This pinion takes the motor's torque into the reducer of a robot's turning axis. One per robot, 1,000 a year.

Measure from the reducer's output face, toward the motor. Two 60-tooth spur gears, module 1, 20° pressure angle, stand at z 2 to 12, each 40 mm from the axis. Between them and the motor, the pinion must pass two orbiting discs at z 25 to 47: their 26 mm holes wander 1.4 mm off centre.

The motor shaft is 22 mm in diameter and ends at z 54. Its shoulder is at z 78. It has a 6 × 6 × 14 key and an M6 thread, 18 deep, in its end. An oil seal for a 35 mm shaft touches at z 73 and keeps grease away from the motor.

Peak torque is 28 N m, at up to about 4000 rpm. The pinion runs in grease.

A centre distance of 40 mm with 60-tooth wheels leaves 20 teeth. Their tips measure 22 mm, and the wandering disc holes leave 23.2 mm free, so the pinion can enter from the motor's side.

Each wheel takes half the torque: 14 N m / 0.010 m = 1.4 kN. Over 10 mm of face that is about 1400 / (10 × 1 × 0.32) = 440 MPa at the tooth root. That calls for 16MnCr5, hobbed, case-hardened and ground. The teeth run from z 1 to 13, a millimetre past the wheels at both ends.

The stem is 15 mm, below the 17.5 mm tooth root, so the hob can run out. With its 6.6 mm bore it sees about 44 MPa in torsion.

The hub is 35 mm, ground for the seal. Its z 48 end enters the seal first, and a 0.3 mm chamfer there would leave 34.4 mm, wider than the free lip at about 34 mm, so it could cut the lip. That corner therefore has a smooth lead-in, 1.5 mm deep and 4 mm long, which starts at 32 mm. The hub takes the shaft in a 22 mm socket with a keyway, leaving 3.4 mm of wall at the keyway's corners. A long M6 through the stem pulls the hub against the shaft's shoulder. It needs a sealing washer under its head, or grease would creep through the bore and the keyway to the motor, past the oil seal.

The part in CadQuery (millimetres):

```python
"""Turn input gear."""

import math
import cadquery as cq


def polar(r, angle):
    return r * math.cos(math.radians(angle)), r * math.sin(math.radians(angle))


CLEAR = 6.6  # for the M6 screw in the shaft's end
LEAD_IN = 0.5

# Two-stage cycloidal reducer; z runs from the carrier's output face toward the motor.
discs_z = (25, 47)
module = 1
motor_z = 83
hub = 35  # of the input gear, where the oil seal runs

# AC servo motor
shaft = 22
shoulder = 5
shaft_end = 29
key = (6, 14)  # width, length

SPUR_Z = (2, 12)
TURN_TEETH = 20
KEYWAY = 2.8  # DIN 6885 depth in the hub


def flank(module, teeth, r, backlash):
    """Half the angle that an involute tooth covers at radius r."""
    pressure, pitch_r = math.radians(20), module * teeth / 2
    at = math.acos(min(1, pitch_r * math.cos(pressure) / r))
    return math.degrees((math.pi * module / 2 - backlash) / (2 * pitch_r) + math.tan(pressure) - pressure - math.tan(at) + at)


def tooth_gap(module, teeth, start, end, addendum=1.0, dedendum=1.25, backlash=0.06):
    """The gap between two teeth, about the x axis and a little past the tips."""
    pitch_r = module * teeth / 2
    root, tip = pitch_r - dedendum * module, pitch_r + (addendum + 0.15) * module
    base = pitch_r * math.cos(math.radians(20))
    right, left = (
        [polar(r, side * (180 / teeth - flank(module, teeth, r, backlash))) for r in (root, base, (base + tip) / 2, tip)]
        for side in (-1, 1)
    )
    return (
        cq.Workplane("XY", origin=(0, 0, start))
        .moveTo(*right[0])
        .lineTo(*right[1])
        .threePointArc(right[2], right[3])
        .lineTo(*left[3])
        .threePointArc(left[2], left[1])
        .lineTo(*left[0])
        .close()
        .extrude(end - start)
    )


start, end = SPUR_Z[0] - 1, motor_z - shoulder
floor = motor_z - shaft_end - 0.5
tip_r, neck_r, hub_r = module * (TURN_TEETH + 2) / 2, 15 * module / 2, hub / 2
teeth_end, hub_start = SPUR_Z[1] + 1, discs_z[1] + 1
edge = 0.3  # chamfer on every outer corner
lead = (1.5, 4)  # a long chamfer that a seal's lip rides up: depth, length

# The corners (radius, z), up the outside and down the inside
gear = (
    cq.Workplane("XZ")
    .polyline([
        (CLEAR / 2, start),
        (tip_r - edge, start),
        (tip_r, start + edge),
        (tip_r, teeth_end - edge),
        (tip_r - edge, teeth_end),
        (neck_r, teeth_end),
        (neck_r, hub_start),
        (hub_r - lead[0], hub_start),
        (hub_r, hub_start + lead[1]),
        (hub_r, end - edge),
        (hub_r - edge, end),
        (shaft / 2 + LEAD_IN, end),
        (shaft / 2, end - LEAD_IN),
        (shaft / 2, floor),
        (CLEAR / 2, floor),
    ])
    .close()
    .revolve(360, (0, 0), (0, 1))
)

gap = tooth_gap(module, TURN_TEETH, start, teeth_end)
for k in range(TURN_TEETH):
    gear = gear.cut(gap.rotate((0, 0, 0), (0, 0, 1), (180 + 360 * k) / TURN_TEETH))

# The keyway of the hub, on its +x side
reach = shaft / 2 + KEYWAY
keyway_start = end - key[1] - 3
keyway = cq.Workplane("XY", origin=(reach / 2, 0, keyway_start)).rect(reach, key[0]).extrude(end - keyway_start)

result = gear.cut(keyway)
```
